This part sits on the shaft of a 100 W motor and drives a 204 mm pulley through an 8 × 5 mm V-belt, so that 2,000 rpm at the motor become about 400. Heights count from the motor's mounting face: the 8 mm shaft, with a flat 0.5 mm deep from 6 mm up, ends at 28 mm; the belt's centre runs at 22 mm; and three cap screw heads, 8.5 mm across on a 25 mm radius, reach 8 mm. The torque is 0.5 N m at full speed, bracket walls stand 47 mm to either side, and the belt must be replaceable without taking anything off the shaft; 400 a year.

The ratio gives the size. With the belt's working line about 2 mm inside the rim, 44 mm outside makes (204 − 4) / (44 − 4) = 5 to 1.

The rim is 12 mm wide round a groove 7 mm deep, open at the edge so that the belt can be lifted off. Its flanks stand at 36°, and the 5 mm belt leaves 2 mm free below it. The rim's upper face is level with the shaft's end.

Below it a 24 mm hub reaches down to 8 mm above the motor. It ends level with the tops of the cap screws, inside the 41.5 mm circle that their heads leave. An M4 set screw in the hub, 12 mm up, bears on the shaft's flat and can be reached above the screw heads. At 0.5 N m the force at the shaft's surface is 125 N.

Rim, hub and bore are turned from aluminium bar in one chucking, so the groove runs true to the bore.

The part in FreeCAD (millimetres):

```python
"""Motor pulley. z = 0 is the belt's centre, 22 mm above the motor's mounting face."""

from math import radians, tan
import FreeCAD as App
import Part
from FreeCAD import Vector

UP = Vector(0, 0, 1)
RIGHT = Vector(1, 0, 0)
MOTOR_PULLEY_D = 44
MOTOR_HUB = (24, -14)
MOTOR_SHAFT = 8
BELT_W = 8
GROOVE_H = 7
FLANK = 18
MOTOR_RIM, SET_SCREW_Z = BELT_W / 2 + 2, MOTOR_HUB[1] + 4


def holes(d, points, way=UP, reach=12):
    """Holes that reach to both sides of their points."""
    return [Part.makeCylinder(d / 2, 2 * reach, Vector(*p) - way * reach, way) for p in points]


def turned(points):
    """A solid of revolution about z through (radius, z) points."""
    corners = [Vector(r, 0, z) for r, z in points]
    profile = Part.Face(Part.makePolygon(corners + corners[:1]))
    return profile.revolve(Vector(0, 0, 0), UP, 360)


def groove(d, deep=GROOVE_H):
    """(radius, z) of a V from the rim of a pulley inward and back."""
    root = BELT_W / 2 - deep * tan(radians(FLANK))
    return [(d / 2, -BELT_W / 2), (d / 2 - deep, -root), (d / 2 - deep, root), (d / 2, BELT_W / 2)]


r, z, (hub, end) = MOTOR_PULLEY_D / 2, MOTOR_RIM, MOTOR_HUB
part = turned([(MOTOR_SHAFT / 2, end), (hub / 2, end), (hub / 2, -z), (r, -z), *groove(MOTOR_PULLEY_D), (r, z), (MOTOR_SHAFT / 2, z)])
part = part.cut(holes(4, [(hub / 2, 0, SET_SCREW_Z)], RIGHT))

result = part
Part.show(result)
```
